A pool cleaner's hose connector turns on the end of a fixed neck, and the joint needs one piece that carries it and keeps outside water from being drawn in. Datum: the neck's end, z up; mm.

The neck is 37.9 outside at its end, 38.0 at z −5, with a 33 mm waterway. The connector's flat face lies at z 1.5, from 34.7 to 41.5 across, and its skirt, 41.5 inside, comes down round the neck to z −2.6.

It turns at 3 rpm both ways. If the inlet blocks, 0.3 bar of suction over a 41 mm circle presses the connector down with 40 N; 9 N is normal. Friction must stay small beside the 390 N mm that turns it. Sandy chlorinated water, no grease; 40,000 a year.

HDPE slides on ABS and polycarbonate without grease and doesn't mind chlorine, so a moulded ring can be bearing and seal at once.

Its section is an L. The flat part fills the 1.5 mm between neck and connector and takes the thrust: 40 N on about 180 mm² is 0.2 MPa, which is little. With a friction of 0.2 at 18 mm radius, the normal 9 N costs about 32 N mm, less than a tenth of the drive.

The sleeve runs 2.8 mm down between neck and skirt, with about 0.1 mm at the neck and 0.2 mm at the skirt. Water has to find its way round two corners through narrow gaps, so little leaks in, and there is no pressed lip to add drag. The ring is free on both sides and can turn on whichever runs easier. Its 33 mm bore keeps the waterway open.

CAD program (CadQuery, mm):

```python
"""Cone ring. Floats on the neck, shut in by the hose connector, whose thrust washer and seal it is; z = 0 lies on the neck's end."""

import cadquery as cq

WALL = 2.5
NECK_R = 16.5
RING_THICK = 1.5

neck = NECK_R + WALL + 0.08

# (radius, z) points, revolved about the upright axis
result = (
    cq.Workplane("XZ")
    .polyline(
        [
            (NECK_R, 0),
            (neck, 0),
            (neck, -2.8),
            (neck + RING_THICK, -2.8),
            (neck + RING_THICK - 0.05, RING_THICK - 0.4),
            (neck + RING_THICK - 0.45, RING_THICK),
            (NECK_R, RING_THICK),
        ]
    )
    .close()
    .revolve(360, (0, 0, 0), (0, 1, 0))
)
```
